This outer wall closes the right side of a floor-standing chiller, lets out warm air through about 0.014 m², and carries two pull grips that bring 60 kg × 9.81 × 0.1 = 59 N when the unit is rolled. In mm from the cabinet's middle (x), rear face (y) and floor (z), its outside is at x 188.5, and it meets M4 threads in the rear sheet (y 1) at x 175, z 124, 388 and 622, an M5 earth bolt there at x 174, z 415, and M4 threads in the base (x 187.5) at y 50 and 428, z 108; three post tongues, 1.5 × 12, at x 183.3, z 270, 435 and 565, pointing 10 rearward from y 450.5; a cover lip, inner face x 187.5, above z 644; and a console edge sloping from y 362, z 644 to y 450, z 597. Grip openings are 103 × 20 at y 88 and 294, z 615; rear vents reach x 173 between z 174 and 347, no screw may show in front, no 12 mm finger may enter, and 3,000 are made yearly.

A large visible wall with many vents suits 1 mm DC01 sheet, punched, bent and powder coated.

The front edge must hold without visible screws. It is folded into an 8 mm rib with three slots, and the panel slides forward onto the post's tongues. The slots are 2.0 mm wide for 1.5 mm tongues, which leaves room for powder. The rib widens to 11 mm round each slot.

The top edge steps in by 1.2 mm and stands behind the cover's lip. A return at the rear takes three screws and the earth bolt, and two tabs at the foot take the others. Powder insulates, so a land 12 mm across round the earth bolt's hole is masked and stays bare on both faces. The return is cut back to x 174 beside the rear vents, which it would otherwise partly cover.

Air leaves through 63 louvres, each about 3 × 74 mm clear: 63 × 3 × 74 = 0.014 m². A 3 mm gap stops the finger. They are pressed inward, so the outside stays flush, and one tool makes them all.

The model, in FreeCAD:

```python
"""Right side."""

import FreeCAD as App
import Part
from FreeCAD import Vector
from math import sin, tan

X = Vector(1, 0, 0)
Y = Vector(0, 1, 0)
Z = Vector(0, 0, 1)
WIDTH = 377
HEIGHT = 660
HALF = WIDTH / 2
SKIN, POST_T = 1, 1.5  # sheet gauges
COAT_ROOM = 0.3  # for the powder on two faces of a fit
WALL_X = HALF - SKIN
SIDE_FRONT, SIDE_Z, SIDE_TAB_Z, SIDE_TOP, RETURN_X = 449.5, 116, 100, 643.5, 168
SIDE_TABS, SIDE_RETURN_Z = ((6, 60), (408, 444)), 109
SIDE_RIB_W, SIDE_RIB_Z = 8, (129, 587)
JOGGLE_Y, JOGGLE_Z = (5, 350.5), 634
RETURN_NOTCH = (174, 160, 368)
SHOULDER = ((362, SIDE_TOP), (SIDE_FRONT, 597))
LOUVRE_L, LOUVRE_W, LOUVRE_H, LOUVRE_PITCH, LOUVRES, LOUVRE_Y, LOUVRE_ROWS = 80, 10, 4, 15, 21, 52, (228, 338, 518)
GRIP_HOLE = (103, 20)
GRIP_Y = (88, 294)
GRIP_Z = 615
POST_X = 184
TENON_Z = (270, 435, 565)
TENON_SLOT = (POST_T + COAT_ROOM + 0.2, 13)
TENON_EAR = (3, 36, 12)
CLEAR = {3: 3.4, 4: 4.5, 5: 5.5, 6: 6.6, 8: 8.5}
BOND_BOLT = Vector(174, 0, 415)
LOUVRE_SPOTS = [Vector(0, LOUVRE_Y + k * LOUVRE_PITCH, z) for z in LOUVRE_ROWS for k in range(LOUVRES)]
M4 = {
    "side rear": [(Vector(175, 0, z), -Y) for z in (124, 388, 622)],
    "side foot": [(Vector(HALF, y, 108), X) for y in (50, 428)],
}


def across(axis, where, u, v):
    """The point (u, v) of the plane square to X (y, z), Y (x, z) or Z (x, y)."""
    return Vector(where, u, v) if axis == X else Vector(u, where, v) if axis == Y else Vector(u, v, where)


def outline(axis, where, points):
    """A face through corners (u, v) or (u, v, radius)."""
    corners = [across(axis, where, *p[:2]) for p in points]
    bends = []
    for i, corner in enumerate(corners):
        r = points[i][2] if len(points[i]) == 3 else 0
        if not r:
            bends.append((corner, None, corner))
            continue
        a = (corners[i - 1] - corner).normalize()
        b = (corners[(i + 1) % len(corners)] - corner).normalize()
        half = a.getAngle(b) / 2
        middle = corner + (a + b).normalize() * (r / sin(half) - r)
        bends.append((corner + a * (r / tan(half)), middle, corner + b * (r / tan(half))))
    edges = []
    for i, (start, middle, end) in enumerate(bends):
        edges.append(Part.LineSegment(bends[i - 1][2], start).toShape())
        if middle is not None:
            edges.append(Part.Arc(start, middle, end).toShape())
    return Part.Face(Part.Wire(edges))


def prism(axis, points, lo, hi):
    return outline(axis, lo, points).extrude(axis * (hi - lo))


def block(xs, ys, zs):
    return Part.makeBox(xs[1] - xs[0], ys[1] - ys[0], zs[1] - zs[0], Vector(xs[0], ys[0], zs[0]))


def pads(w, h, lo, hi, r, spots, axis):
    """Rectangular pads or windows."""
    return [prism(axis, [(u - w / 2, v - h / 2, r), (u + w / 2, v - h / 2, r),
                         (u + w / 2, v + h / 2, r), (u - w / 2, v + h / 2, r)], lo, hi) for u, v in spots]


def holes(d, places, lo=-6, hi=0.5):
    """Cylinders along the axis of each place."""
    return [Part.makeCylinder(d / 2, hi - lo, point + axis * lo, axis) for point, axis in places]


def fold(axis, line, t, lo, hi):
    """A bent strip, with its metal left of the line and inner radii of one thickness."""
    points = [Vector(u, v, 0) for u, v in line]
    ways = [(b - a).normalize() for a, b in zip(points, points[1:])]
    near, far = [], []
    for p, a, b in zip(points, ways[:1] + ways, ways + ways[-1:]):
        q, bend = p + Z.cross(a + b) * (t / (1 + a.dot(b))), a.cross(b).z
        radii = (0, 0) if abs(bend) < 1e-9 else (2 * t, t) if bend > 0 else (t, 2 * t)
        near.append((p.x, p.y, radii[0]))
        far.append((q.x, q.y, radii[1]))
    return prism(axis, near + far[::-1], lo, hi)


def louvre_hood(top, face):
    """What lies under a louvre's face: cut along its front edge, falling to the other three."""
    half, out = LOUVRE_L / 2, LOUVRE_W / 2
    slope = prism(Z, [(face, -out), (top, -out), (top - LOUVRE_H, out), (face, out)], -half, half)
    ends = prism(Y, [(face, -half), (top, -half), (top - LOUVRE_H, LOUVRE_H - half),
                     (top - LOUVRE_H, half - LOUVRE_H), (top, half), (face, half)], -out, out)
    return slope.common(ends)


(rear_tab, front_tab), (start, end), inset, edge = SIDE_TABS, JOGGLE_Y, HALF - SKIN - 0.2, 2.5 * SKIN
(ear_w, ear_l, ear_top), rib = TENON_EAR, HALF - SIDE_RIB_W
hood, hollow = louvre_hood(WALL_X, HALF), louvre_hood(HALF, HALF + 2)

wall = prism(X, [(edge, SIDE_RETURN_Z), (rear_tab[0], SIDE_RETURN_Z), (rear_tab[0], SIDE_TAB_Z, 2), (rear_tab[1], SIDE_TAB_Z, 5), (rear_tab[1], SIDE_Z, 3),
                 (front_tab[0], SIDE_Z, 3), (front_tab[0], SIDE_TAB_Z, 5), (front_tab[1], SIDE_TAB_Z, 5), (front_tab[1], SIDE_Z), (SIDE_FRONT, SIDE_Z), *SHOULDER[::-1],
                 (end + 1.5, SIDE_TOP), (end + 1.5, JOGGLE_Z), (start - 1.5, JOGGLE_Z), (start - 1.5, SIDE_TOP), (edge, SIDE_TOP)], WALL_X, HALF)
joggle = fold(Y, [(HALF, JOGGLE_Z - 4), (HALF, JOGGLE_Z + 3), (inset, SIDE_TOP), (inset, HEIGHT - 4)], SKIN, start, end)  # joggle under the top cover
flange = fold(Z, [(RETURN_X, 0), (HALF, 0), (HALF, 3)], SKIN, SIDE_RETURN_Z, SIDE_TOP)
flange = flange.makeFillet(5, [e for e in flange.Edges if e.BoundBox.XMax < RETURN_X + 0.01 and e.Length < 2 * SKIN])
part = wall.multiFuse([joggle, flange]).removeSplitter()

part = part.cut(block((WALL_X, HALF), (SIDE_FRONT - edge, SIDE_FRONT), (SIDE_RIB_Z[0] - SKIN, SIDE_RIB_Z[1] + SKIN)))
front = [fold(Z, [(HALF, SIDE_FRONT - SIDE_RIB_W), (HALF, SIDE_FRONT), (HALF - SIDE_RIB_W, SIDE_FRONT)], SKIN, *SIDE_RIB_Z)]  # stiffens the front edge
for z in TENON_Z:  # the rib widens round each slot
    front.append(prism(Y, [(rib, z - ear_l / 2), (rib - ear_w, z - ear_top / 2), (rib - ear_w, z + ear_top / 2), (rib, z + ear_l / 2)], SIDE_FRONT - SKIN, SIDE_FRONT))
part = part.multiFuse(front).removeSplitter()
part = part.cut(pads(*TENON_SLOT, SIDE_FRONT - SKIN, SIDE_FRONT, 0, [(POST_X - POST_T / 2, z) for z in TENON_Z], Y))

part = part.multiFuse([hood.translated(p) for p in LOUVRE_SPOTS]).removeSplitter()
part = part.cut([hollow.translated(p) for p in LOUVRE_SPOTS])

part = part.cut(pads(*GRIP_HOLE, WALL_X, HALF, 1, [(y, GRIP_Z) for y in GRIP_Y], X))
part = part.cut(holes(CLEAR[4], M4["side rear"] + M4["side foot"]))

x, low, high = RETURN_NOTCH
part = part.cut(prism(Y, [(RETURN_X, low), (x, low + 4), (x, high - 6), (RETURN_X, high)], 0, SKIN))  # clears the slots
part = part.cut(holes(CLEAR[5], [(BOND_BOLT, -Y)]))

result = part.removeSplitter()
Part.show(result)
```
